A swivelling head turns on a fixed 20 mm steel column by two ball bearings, 20 x 32 x 7 mm. The shoulders for their outer rings are 128 mm apart in the head, and between them the head has a 25 mm bore that turns round the column. A plug screwed into the column's end presses on the upper inner ring with up to 3 kN; the lower inner ring rests on a collar. Design the part that carries this force from one inner ring to the other, so that it doesn't go through the balls. One per arm, 150 a year.

There are 2.5 mm between the column and the turning bore, and the part has to stand still in that gap. I use a tube 21 mm inside and 23 mm outside: 0.5 mm clear of the column, 1 mm clear of the head.

Its length is drawn as the 128 mm between the outer rings' shoulders. Made to that size it can still load the balls: if it comes out short, the plug draws the inner rings together through them, and 3 kN alone shortens it by 0.03 mm. So I measure the distance in each head and face its spacer 0.03 to 0.05 mm longer. Under the full force 0 to 0.02 mm of that is left, which the bearings' own play takes up, and both sit square.

That leaves a 1 mm wall. After a 0.2 mm chamfer the end face runs from 21 to 22.6 mm, an area of 55 mm², and 3 kN gives 55 MPa. Stainless 304 takes that easily. It also dents less than aluminium at such a thin edge and grows less with heat beside a steel column.

I turn it from tube, facing both ends to length, and tumble it so that no burr gets into a bearing.

The part in CadQuery (millimetres):

```python
"""Bearing spacer. Between the head bearings' inner rings, so that the plug's force passes the balls by"""

import cadquery as cq

COLUMN_D = 20
HEAD_H = 144
HEAD_BEARING = (20, 32, 7)  # 6804
RING_SPIGOT = 2
bore = COLUMN_D + 1
outside = COLUMN_D + 3
length = HEAD_H - RING_SPIGOT - 2 * HEAD_BEARING[2]
edge = 0.2

result = (
    cq.Workplane("XY")
    .circle(outside / 2)
    .extrude(length)
    .faces("<Z or >Z")
    .edges()
    .chamfer(edge)
    .cut(cq.Workplane("XY").circle(bore / 2).extrude(length))
)
```
